- Lower flange of a box girder that runs the length of a 20 t platform. There are two girders, and the deck is their upper flange.
- Datum: the girder's centreline, at mid-length. Two upright webs stand on the piece; their outer faces are at ±75 mm and they end at ±2,915 mm.
- The deck's mid-plane is 394 mm above the webs' lower edges.
- Worst bending moment: 86 kN m per girder, at mid-length.
- A floor sensor's bracket hangs from it near each end, by one M8 screw 2,700 mm from the middle and 57 mm towards the vehicle's centre.
- The floor is 100 mm below the webs; leave at least 70 mm free.
- 24 pieces a year.

This is a tension member, so what counts is area at a long lever. A 180 x 20 mm flat bar in S355 has 3,600 mm². Its middle is 404 mm from the deck's, so the force is 86,000 / 0.404 = 213 kN and the stress 59 MPa, without any help from the webs. The margin leaves room for weld fatigue and uneven loading.

The width gives 15 mm outside each web for a fillet weld laid from outside. The 20 mm thickness leaves 80 mm to the floor.

The length of 5,830 mm matches the webs and comes out of a 6 m bar with a single piece and no joint. Sawing is all the shaping it needs. Two M8 threads go right through near the ends for the sensor brackets, where the girder carries little moment.

The model, in build123d:

```python
"""Girder flange."""

from functools import cache
from build123d import *

LENGTH = 6000
OVERHANG = 25
RIM_X = LENGTH / 2 - OVERHANG
TUBE_W = 60
BEAM_T = 20
GIRDER_Y = 205
GIRDER_FLANGE = 180
GIRDER_END = RIM_X - TUBE_W
TAPE_X = 2700
HAT_BOLT = 148
HIGH = (Align.CENTER, Align.CENTER, Align.MAX)


def holes(points, diameter, plane=Plane.XY, depth=None):
    """Through holes along the plane's normal, or as deep as given below the plane."""
    with Locations(plane), Locations(*points):
        if depth:
            Cylinder(diameter / 2, depth, align=HIGH, mode=Mode.SUBTRACT)
        else:
            Hole(diameter / 2)


GIRDER_THREADS = [(i * TAPE_X, HAT_BOLT - GIRDER_Y) for i in (-1, 1)]


@cache
def make_girder_flange():
    with BuildPart() as part:
        Box(2 * GIRDER_END, GIRDER_FLANGE, BEAM_T)
        holes(GIRDER_THREADS, 8)
    return part.part


result = make_girder_flange()
```
